The last compound gear before a servo's output carries 0.283 N m when the servo is stalled and turns at 119 rpm on a greased 1.5 mm steel pin. Heights run from its underside, z = 0: a 7-tooth pinion (module 0.6, 27.5°, shift +0.18) at 9.0 mm centres drives it 3.43:1 between z = 5.1 and 8.9, and on the opposite side it drives the output's 20-tooth wheel (module 0.75, 20°, shift +0.28) at 10.8 mm centres 2.5:1 between z = −0.1 and 5.2, both mates being glass-filled nylon. The output's shaft, 3.33 mm in radius, passes above that wheel, a gear below ends at z = −0.1, and the pin's upper support is a fixed boss of 2.0 mm radius that comes down to z = 7.6. Plan for 100,000 a year.

Two nylon gears mesh with this one, so I make it of glass-filled PBT: an unlike pair wears better, and the resin is strong at 135 MPa.

The output side needs the coarse teeth. With a tenth lost to friction, eight of module 0.75 take 0.9 × 0.283 N m / 3.09 mm, about 83 N; with full-radius roots I estimate 67 MPa, a margin of 2. This pinion is 5.5 mm long, so it covers the output's whole face above its own end.

The 24-tooth wheel lies above it, 3.4 mm thick and 14.6 mm across. That is as large as the output's shaft allows, with 0.15 mm to spare. The fixed boss reaches below the wheel's top, so a dish 1.4 mm deep and 4.6 mm in radius receives it with 0.1 mm of end play and still leaves a solid rim under the teeth.

The 1.53 mm bore is moulded with the teeth. A ring gate on the pinion's end keeps the gear round, and a countersink cuts it off below the thrust face.

CAD program (FreeCAD, mm):

```python
"""Third gear."""

import FreeCAD as App
import Part
from FreeCAD import Vector
from math import acos, cos, degrees, pi, radians, sin, tan

FIT = 0.1  # end play at each end of a gear
BLEND = 0.3  # inside corners of the mouldings
STAGES = [(0.3, 9, 51, 0.35, 20, 0.06), (0.5, 7, 30, 0.42, 25, 0.06), (0.6, 7, 24, 0.18, 27.5, 0.04), (0.75, 8, 20, 0.16, 20, 0.04)]
CENTRES = [9.0, 9.0, 9.0, 10.8]  # each wheel's profile shift follows from its centres
ADDENDA = [(1.0, 1.0), (0.85, 0.95), (0.9, 0.85), (1.02, 0.78)]
FLANK_FEET = [(0.75, 0.75), (0.77, 0.43), (0.6, 0.58), (0.44, 0.74)]  # below the flank's foot the root is one full radius
PIN_LEAD_IN = 0.1
GEAR_BORE = 1.53
GATE_SINK_D = 2.7  # the countersink that cuts a gear's ring gate off, below its thrust face
Z_DECK = 23.6
Z_PAD = Z_DECK
Z_GEAR_TOP = 36.0
Z_GEAR1 = Z_PAD + FIT
GEAR1_H = 3.3
Z_GEAR3, GEAR3_FACE, DISH_R, DISH_DEPTH = Z_GEAR1 + GEAR1_H + FIT, 3.4, 4.6, 1.4


def polar(radius, angle, z):
    return Vector(radius * cos(radians(angle)), radius * sin(radians(angle)), z)


def involute(angle):
    return tan(angle) - angle


def wheel_shift(stage):
    """The profile shift with which a stage's wheel meshes with its pinion at their centres."""
    module, small, large, shift, pressure_angle, _ = STAGES[stage]
    alpha = radians(pressure_angle)
    working = acos(module * (small + large) / 2 * cos(alpha) / CENTRES[stage])
    return (involute(working) - involute(alpha)) * (small + large) / (2 * tan(alpha)) - shift


def teeth(z, stage, pinion):
    """Involute outline of a stage's pinion or wheel at height z, with a tooth toward +x."""
    module, small, large, shift, pressure_angle, backlash = STAGES[stage]
    count, shift, mate = (small, shift, 0) if pinion else (large, wheel_shift(stage), 1)
    addendum, foot = ADDENDA[stage][mate], FLANK_FEET[stage][mate]
    alpha, pitch_r = radians(pressure_angle), module * count / 2
    base_r, tip_r, foot_r = pitch_r * cos(alpha), pitch_r + module * (shift + addendum), pitch_r + module * (shift - foot)
    thickness = module * (pi / 2 + 2 * shift * tan(alpha)) - (0 if pinion else backlash)

    def half(radius):
        roll = acos(min(base_r / radius, 1))
        return degrees(thickness / (2 * pitch_r) + involute(alpha) - involute(roll))

    start_r = max(base_r, foot_r)
    radii = [start_r + (tip_r - start_r) * share for share in (0, 0.15, 0.4, 0.7, 1)]
    step, lean = 360 / count, acos(base_r / start_r)

    # the root arc leaves the flank tangentially; root_r is the radius at its deepest point
    half_gap = radians(step / 2 - half(foot_r))
    root_r = foot_r * cos(half_gap) - foot_r * sin(half_gap) * tan((pi / 2 - half_gap - lean) / 2)

    def flank(at, side):
        """Edges of one flank, from its foot to the tip."""
        edges = []
        if start_r > foot_r:
            edges.append(Part.makeLine(polar(foot_r, at + side * half(foot_r), z), polar(start_r, at + side * half(start_r), z)))
        curve = Part.BSplineCurve()
        curve.interpolate([polar(r, at + side * half(r), z) for r in radii])
        edges.append(curve.toShape())
        return edges

    outline = []
    for k in range(count):
        at = k * step
        outline += flank(at, -1)
        outline.append(Part.makeLine(polar(tip_r, at - half(tip_r), z), polar(tip_r, at + half(tip_r), z)))
        outline += reversed(flank(at, 1))
        outline.append(Part.Arc(
            polar(foot_r, at + half(foot_r), z),
            polar(root_r, at + step / 2, z),
            polar(foot_r, at + step - half(foot_r), z),
        ).toShape())
    return Part.Face(Part.Wire(outline))


def make_gear_3():
    """The fixed boss that supports the pin's upper end reaches down into its dish."""
    height = Z_GEAR_TOP - Z_GEAR3
    floor = height - DISH_DEPTH
    pinion = teeth(0, 3, True).extrude(Vector(0, 0, height - GEAR3_FACE))
    wheel = teeth(height - GEAR3_FACE, 2, False).extrude(Vector(0, 0, GEAR3_FACE))
    gear = pinion.fuse(wheel).removeSplitter()

    gear = gear.cut(Part.makeCylinder(DISH_R, DISH_DEPTH, Vector(0, 0, floor)))
    gear = gear.makeFillet(BLEND, [e for e in gear.Edges if abs(e.CenterOfMass.z - floor) < 0.001])

    r = GEAR_BORE / 2
    gear = gear.cut(Part.makeCylinder(r, floor))
    gear = gear.cut(Part.makeCone(r, r + PIN_LEAD_IN, PIN_LEAD_IN, Vector(0, 0, floor - PIN_LEAD_IN)))
    gear = gear.cut(Part.makeCone(GATE_SINK_D / 2, 0, GATE_SINK_D / 2))
    return gear.removeSplitter()


result = make_gear_3()
Part.show(result)
```
